In a van, a 14 kg battery may be thrown upward with 275 N, and two of these parts hold it down while still letting it slide in and out beneath them. Each stands on two plastic rails; from the rails' top and the battery's centreline, the battery reaches 88 mm up and 105 mm to each side, M5 screws go down at ±121 mm, the housing's walls are at ±132 mm, and power leads cross 94 mm up. Eighty a year are needed, for dry indoor use.

It has to hold without gripping, so it is a fixed bridge and not a tightened belt. A strip of 2 mm 304, 30 mm wide, is laser-cut and folded four times into a hat shape.

The underside of the top is at 89 mm, 1 mm over the battery, and the legs stand 3 mm off its sides. The battery therefore slides freely but can't gain speed before it touches. The rails do the close sideways guiding, so the legs can afford the wider gap.

The feet turn outward to 129.5 mm, which stays inside the walls and puts the screws where a key reaches them from above. A rising battery bears near the legs. Even if one strap takes all 275 N, each foot bends over 12 mm with 138 N, and the 24.5 x 2 mm left beside the screw hole sees about 101 MPa.

The model, in FreeCAD:

```python
"""Battery strap."""

import FreeCAD as App
import Part
from FreeCAD import Vector

SHEET, SHEET_R = 2, 2  # stainless sheet and its inner bend radius
CLEAR = {3: 3.4, 4: 4.5, 5: 5.5, 6: 6.6, 8: 9, 10: 11}
BOX_BOTTOM = 128
BOX_FLOOR = BOX_BOTTOM + SHEET
BATTERY = (210, 460, 96)
SKID = (25, 560, 4)
KERB_T = 12
KERB_TOP = BOX_FLOOR + KERB_T
BATTERY_Z = BOX_FLOOR + SKID[2]
STRAP_W = 30
STRAP_PLAY = 1
STRAP_SIDE = 3
STRAP_FOOT = 129.5
STRAP_SCREW_X = 121
SIDES = (-1, 1)


def outline(corners):
    """A face through square corners (x, y) or (x, y, radius)."""
    stops = []
    for before, corner, after in zip([corners[-1], *corners], corners, [*corners[1:], corners[0]]):
        x, y, *radius = corner
        point = Vector(x, y, 0)
        if radius:
            r = radius[0]
            back = (Vector(before[0], before[1], 0) - point).normalize()
            ahead = (Vector(after[0], after[1], 0) - point).normalize()
            middle = point + (back + ahead) * (r * (1 - 0.5 ** 0.5))
            stops.append((point + back * r, middle, point + ahead * r))
        else:
            stops.append((point, None, point))
    edges = []
    for (start, middle, end), following in zip(stops, [*stops[1:], stops[0]]):
        if middle is not None:
            edges.append(Part.Arc(start, middle, end).toShape())
        edges.append(Part.LineSegment(end, following[0]).toShape())
    return Part.Face(Part.Wire(edges))


def bent(line, t=SHEET, r=SHEET_R):
    """The section of a sheet whose middle line turns square at these points."""
    ways = [(Vector(b[0], b[1], 0) - Vector(a[0], a[1], 0)).normalize() for a, b in zip(line, line[1:])]
    left, right = [], []
    for point, come, go in zip(line, [ways[0], *ways], [*ways, ways[-1]]):
        turn = round(come.cross(go).z)
        along = (come + go) * (t / 2 if turn else t / 4)
        for edge, side in ((left, 1), (right, -1)):
            radius = [r if turn == side else r + t] if turn else []
            edge.append((point[0] - side * along.y, point[1] + side * along.x, *radius))
    return outline(left + right[::-1])


STRAP_LEG, STRAP_H = BATTERY[0] / 2 + STRAP_SIDE + SHEET / 2, BATTERY_Z + BATTERY[2] + STRAP_PLAY - KERB_TOP
STRAP_LINE = [(-STRAP_FOOT, SHEET / 2), (-STRAP_LEG, SHEET / 2), (-STRAP_LEG, STRAP_H + SHEET / 2)]
STRAP_LINE += [(-x, z) for x, z in STRAP_LINE[::-1]]

section = bent(STRAP_LINE)
section.Placement = App.Placement(Vector(0, -STRAP_W / 2, 0), App.Rotation(Vector(1, 0, 0), 90))
strap = section.extrude(Vector(0, STRAP_W, 0))
for side in SIDES:
    strap = strap.cut(Part.makeCylinder(CLEAR[5] / 2, SHEET, Vector(side * STRAP_SCREW_X, 0, 0)))

result = strap
Part.show(result)
```
